We need a support for two cable bundles inside the turning frame of a robot arm. Take the swing axis at the frame's floor as datum, x forward, y to the left, z up.

A 25 mm bundle rises on the axis itself (x 0, y 0). A 20 mm bundle hangs at x 30.5, y 112. Both are to be held at z 230 by rubber-lined clips that put 2.5 mm under the bundle. Each clip has one M6 screw, at y 22.5 for the first and y 92 for the second, and there is no room for a spanner behind it.

The floor is flat, with an opening of 58 mm radius round the axis and two tapped M8 holes at x 110, y ±48. Allow 100 N in any direction at each clip, as the cables twist with every swing. It is dry but dusty there. 2,000 a year.

The clip faces work out at x = 15 for the thick bundle, facing back, and x = 18 for the thin one, facing forward. So one upright sheet about 3 mm thick can carry both, one on each side.

I make it an angle from S235 sheet, 3.04 mm thick, cut by laser, bent once and zinc plated. The leg is 242 mm high, 12 above the clips' line. It reaches 126 mm to each side, which backs the whole of the outer clip. The foot runs 110 mm forward, over the edge of the floor's opening and past the two M8 screws.

If both clips pull 100 N the same way, the bend sees 200 × 230 = 46,000 Nmm. Over a width of 252 mm that is about 118 MPa, half of the yield stress.

Nobody can hold a nut behind the leg, so the two 8.7 mm holes take M6 clinch nuts.

The model, in build123d:

```python
"""Frame bracket. The swing axis is x = y = 0; z = 0 lies 350 below the frame's floor."""

import math
from collections import namedtuple
from build123d import *

FLOOR_Z = 350
SHEET, BEND_RADIUS = 3.04, 4
THREAD = {3: (0.5, 2.5, 3.4, 6.5, 5.5, 2.5), 4: (0.7, 3.3, 4.5, 8, 7, 3), 5: (0.8, 4.2, 5.5, 10, 8.5, 4),
          6: (1, 5, 6.6, 11, 10, 5), 8: (1.25, 6.8, 9, 15, 13, 6), 10: (1.5, 8.5, 11, 18, 16, 8),
          12: (1.75, 10.2, 13.5, 20, 18, 10), 16: (2, 14, 17.5, 26, 24, 14), 20: (2.5, 17.5, 22, 33, 30, 17),
          24: (2, 22, 26, 40, 36, 19), 30: (3.5, 26.5, 33, 50, 45, 22), 36: (2, 34, 39, 58, 54, 27)}
X, Y, Z = Vector(1, 0, 0), Vector(0, 1, 0), Vector(0, 0, 1)


def facing(normal, x=0, y=0, z=0):
    """The work plane through a point that looks along a main direction."""
    return Plane((x, y, z), x_dir=Y * normal.X if normal.X else X, z_dir=normal)


def closed(spans):
    """A face from arcs (three points each) and single points, joined by lines."""
    edges = [Edge.make_three_point_arc(*s) for s in spans if len(s) == 3]
    edges += [Edge.make_line(a[-1], b[0]) for a, b in zip(spans, spans[1:] + spans[:1]) if (a[-1] - b[0]).length > 1e-6]
    face = Face(Wire.combine(edges)[0])
    return face if face.normal_at().Z > 0 else -face


def outline(*points, bevel=False):
    """A polygon of (u, v) or (u, v, corner radius); with bevel the third number is a chamfer."""
    spans = []
    for before, here, after in zip(points[-1:] + points[:-1], points, points[1:] + points[:1]):
        p = Vector(*here[:2])
        a, b = (Vector(*before[:2]) - p).normalized(), (Vector(*after[:2]) - p).normalized()
        half = math.radians(a.get_angle(b)) / 2
        if len(here) == 2:
            spans.append([p])
        elif bevel:
            spans += [[p + a * here[2]], [p + b * here[2]]]
        else:
            leg, rise = here[2] / math.tan(half), here[2] / math.sin(half) - here[2]
            spans.append([p + a * leg, p + (a + b).normalized() * rise, p + b * leg])
    return closed(spans)


def disc(r, u=0, v=0):
    return Pos(u, v) * Face(Wire.make_circle(r))


def pad(plane, face, height, draft=0, edge=0):
    """An extrusion from the plane, with draft, and its far edge rounded."""
    with BuildPart() as lump:
        extrude(plane * face, amount=height, dir=plane.z_dir)
        if draft:
            walls = [f for f in lump.faces() if abs(f.normal_at().dot(plane.z_dir)) < 0.01]
            add(lump.solid().draft(walls, plane, draft), mode=Mode.REPLACE)
        if edge:
            fillet(lump.faces().sort_by(Axis(plane.origin, plane.z_dir))[-1].edges(), edge)
    return lump.part


def turned(*profile):
    """A body of revolution about z from (r, z) or (r, z, chamfer)."""
    with BuildPart() as lump:
        revolve(Plane.XZ * outline(*profile, bevel=True), Axis.Z)
    return lump.part


Screws = namedtuple("Screws", "size length grip plane points")
Holes = namedtuple("Holes", "plane points d depth tap thread sunk_d sunk reamed through pointed", defaults=(0, 0, 0, 0, False, False, False))
Bore = namedtuple("Bore", "plane d depth lead close", defaults=(1, False))
Groove = namedtuple("Groove", "plane d width")  # in a bore, rising from the plane


def clear(screws, sunk=0, plane=None, depth=None):
    """Clearance holes for the screws, with a counterbore that rises by sunk above the head's seat."""
    sizes = THREAD[screws.size]
    return Holes(plane or screws.plane, screws.points, sizes[2], depth or screws.grip, sunk_d=sizes[3], sunk=sunk, through=True)


CLINCH = {6: (8.7, 11, 4)}  # clinch nuts: hole, body, height


def clinched(screws):
    """The holes of a sheet's clinch nuts, seen from the nuts' side."""
    seat = screws.plane.offset(-screws.grip - SHEET)
    return Holes(Plane(seat.origin, seat.x_dir, -seat.z_dir), tuple((u, -v) for u, v in screws.points), CLINCH[screws.size][0], SHEET, through=True)


def machine(features):
    """Cuts the bores and holes out of the part that is being built."""
    cutters = []
    for f in features:
        if isinstance(f, Bore):
            mouth = [(f.d / 2, -f.lead), (f.d / 2 + f.lead, 0)] if f.lead else [(f.d / 2, 0)]
            cutters.append(f.plane * turned((0, -f.depth), (f.d / 2, -f.depth), *mouth, (0, 0)))
        elif isinstance(f, Groove):
            cutters.append(pad(f.plane, disc(f.d / 2), f.width))
        elif isinstance(f, Holes):
            steps = [(f.sunk_d, f.sunk, 0), (f.tap, 0, -f.thread), (f.d, -f.thread, -f.depth)]
            wall = [(d / 2, z) for d, top, bottom in steps if top > bottom for z in (top, bottom)]
            cutter = turned((0, wall[0][1]), *wall, (0, -f.depth - 0.3 * f.d * f.pointed))
            cutters += [f.plane.location * Pos(*point) * cutter for point in f.points]
    if cutters:
        add(cutters, mode=Mode.SUBTRACT)


Clip = namedtuple("Clip", "d plane")
CLIP_WALL = 2.5


def clip_at(d, foot, normal, along):
    return Clip(d, Plane(foot, x_dir=along, z_dir=normal))


def clip_screw(clip, length=12):
    return Screws(6, length, CLIP_WALL, clip.plane.offset(CLIP_WALL), ((0, clip.d / 2 + 10),))


BRACKET_SCREWS = Screws(8, 16, SHEET, facing(Z, 110, 0, FLOOR_Z + SHEET), ((0, -48), (0, 48)))


def angle_bracket(plane, foot, leg, half):
    """A bent angle: its foot lies on the plane toward +x, its leg stands at x = 0."""
    with BuildPart() as angle:
        profile = outline((foot, 0), (foot, SHEET), (SHEET, SHEET, BEND_RADIUS), (SHEET, leg), (0, leg), (0, 0, BEND_RADIUS + SHEET))
        extrude(plane * (Plane.XZ * profile), amount=half, both=True)
    return angle.part


BRACKET_X, BRACKET_CLIP_Z = 15, 580
FRAME_CLIPS = {"frame": clip_at(25, (BRACKET_X, 0, BRACKET_CLIP_Z), -X, Z), "loop": clip_at(20, (BRACKET_X + SHEET, 112, BRACKET_CLIP_Z), X, Z)}
FRAME_BRACKET = (facing(Z, BRACKET_X, 0, FLOOR_Z), 110, BRACKET_CLIP_Z + 12 - FLOOR_Z, 126)
FRAME_BRACKET_CUTS = [clear(BRACKET_SCREWS), *(clinched(clip_screw(clip)) for clip in FRAME_CLIPS.values())]

with BuildPart() as bracket:
    add(angle_bracket(*FRAME_BRACKET))
    machine(FRAME_BRACKET_CUTS)

result = bracket.part
```
